A 0.4 kV switchboard needs one common conductor for neutral and protective earth along its foot. Lengths are in mm from the left end wall, seen from the front.

- Current: up to 2309 A.
- Two upright neutral bars, 100 wide and 16 thick, lie against its front at 120 and 4120, each with two M16 bolts 50 apart, side by side.
- Six feeders bring two M12 lugs each, 90 apart, centred at 1050, 1350, 1850, 2150, 3450 and 3750.
- Two earth leads end in M12 lugs at 230 and 4230.
- Five sheet walls, at 800 to 4000, carry it in slots 18 wide and 102 high. It is pushed in from the left.
- Bolts can be worked only from the front.
- The works' tinning bath takes 1500.
- 40 a year.

At 2309 A a copper bar of 100 x 16 carries 1.44 A/mm², and 1.72 where an M16 hole leaves 84 x 16. All holes lie on the middle line, so no section loses more than one.

The bar is sawn from stock in one straight length of 4200 mm. Its even outline passes the five wall slots with 2 mm to spare each way, and there is no joint to heat up between the two neutrals.

Every hole is tapped: four M16 for the neutral bars, twelve M12 for the feeders and two M12 for the earth leads. The 16 mm thickness gives an M16 bolt a full diameter of thread, so nobody has to hold a nut behind the bar.

At this length it does not fit the tinning bath. The laps are brushed bright and greased instead, which needs care at assembly.

The model, in FreeCAD:

```python
"""PEN bar."""

import FreeCAD as App
import Part
from FreeCAD import Vector


def about(size, middle=0):
    """The two ends of a size that is centred on middle."""
    return middle - size / 2, middle + size / 2


def row(count, pitch, middle=0):
    """Evenly spaced places, centred on middle."""
    return [middle + (k - (count - 1) / 2) * pitch for k in range(count)]


BAY = 800
BAR_W = 100
LAP = about(50)
INCOMERS = (0, 5)
MID = BAY / 2
MAIN_T = 16  # all bars in air are 100 x 16, and carry 1.44 A/mm2; the long ones are tapped M16
LONG_Y = 454
LINK_Y = LONG_Y + MAIN_T
PEN_BOND_X = 230
GLAND_PITCH = 90
ACB_PITCH = 140
LINK_ENDS = [row(5, ACB_PITCH, MID)[k:k + 4] for k in (0, 1)]  # from the board's end: n, a, b, c of T1; c, b, a, n of T2
NEUTRALS = (LINK_ENDS[0][0], 6 * BAY - LINK_ENDS[1][3])
FEEDERS = row(2, 300, MID)
Y = Vector(0, 1, 0)


def block(x, y, z):
    """A box between two values on each axis."""
    return Part.makeBox(x[1] - x[0], y[1] - y[0], z[1] - z[0], Vector(x[0], y[0], z[0]))


def boss(d, points, way, length):
    """A cylinder from each point along way."""
    return [Part.makeCylinder(d / 2, length, Vector(*p), way) for p in points]


def drill(shape, d, points, way, depth):
    return shape.cut(boss(d, points, way, depth))


bar = block((NEUTRALS[0] - 60, INCOMERS[1] * BAY + PEN_BOND_X + 30), (LINK_Y, LINK_Y + MAIN_T), about(BAR_W))
bar = drill(bar, 16, [(x + u, LINK_Y, 0) for x in NEUTRALS for u in LAP], Y, MAIN_T)
bar = drill(bar, 12, [(n * BAY + u, LINK_Y, 0) for n in (1, 2, 4) for x in FEEDERS for u in about(GLAND_PITCH, x)], Y, MAIN_T)  # lug M12
bar = drill(bar, 12, [(n * BAY + PEN_BOND_X, LINK_Y, 0) for n in INCOMERS], Y, MAIN_T)

result = bar
Part.show(result)
```
